To let crossed rollers into a robot's tool bearing, half of its outer groove must be a separate piece. Heights are from the rollers' middle plane, positive toward the tool.

- Rollers: 3.5 mm across and 3.3 mm long, on a 55 mm circle. This piece gives the 45° flank on the negative side.
- Outer ring: steel, 62.6 mm bore, floor at 0 mm. The piece must sit in it without play.
- Gear spigot: end face at −4.0 mm, from 59.2 to 62.59 mm across. It must clamp the piece against the floor.
- Inner part of the bearing: 54 mm across, turning.
- Worst roller load: 85 N steady, about 200 N in hard braking.
- Runs in grease.
- One bearing per robot, 3,000 robots a year.

Rollers press on a narrow line, so this ring is through-hardening bearing steel, 100Cr6. It is turned, hardened and ground.

The outside is 62.612 mm, an interference of 0.012 mm in the bore. That removes all play, and the hoop stress stays below 210,000 x 0.006/31.3 = 40 MPa. The ring is 4.01 mm wide, so it stands 0.01 mm proud and the gear's spigot clamps it rather than the joint outside.

The flank rises at 45° from 59.95 mm across at the middle plane to 56 mm. This leaves 1 mm all round to the turning part inside.

Behind the flank the ring narrows to a skirt 1.5 mm thick. The skirt stiffens the thin flank and carries the clamping force straight from the spigot to the outer ring. Chamfers of 0.3 mm on both outer edges guide it into the bore.

The part in FreeCAD (millimetres):

```python
"""Turn race ring."""

import math
import FreeCAD as App
import Part
from FreeCAD import Vector

LEAD = 0.3  # lead-in chamfer
ROLLER_D = 3.5
LAND = 0.5
VEE = ROLLER_D / math.sqrt(2)  # half diagonal of the raceway's square
RACE_RING_WALL, RACE_RING_SKIRT = 3.8, 1.5
RACE_PRESS, RACE_NIP = 0.006, 0.01  # a race ring's radial interference, and how far it stands proud for the gear's spigot to clamp it
TURN_RACE_R, TURN_RACE_RING = 27.5, 4


def race_ring_profile(r, ring):
    """The other flank, on a skirt that stiffens it; its origin is in the middle plane of the rollers."""
    outside, back = r + RACE_RING_WALL + RACE_PRESS, -ring - RACE_NIP
    skirt = r + RACE_RING_WALL - RACE_RING_SKIRT
    return [
        Vector(skirt, 0, back),
        Vector(outside - LEAD, 0, back),
        Vector(outside, 0, back + LEAD),
        Vector(outside, 0, -LEAD),
        Vector(outside - LEAD, 0, 0),
        Vector(r + VEE, 0, 0),
        Vector(r + LAND, 0, LAND - VEE),
        Vector(r + LAND, 0, -VEE),
        Vector(skirt, 0, -VEE - 0.8),
    ]


points = race_ring_profile(TURN_RACE_R, TURN_RACE_RING)
section = Part.Face(Part.makePolygon(points + [points[0]]))
ring = section.revolve(Vector(0, 0, 0), Vector(0, 0, 1), 360)

result = ring
Part.show(result)
```
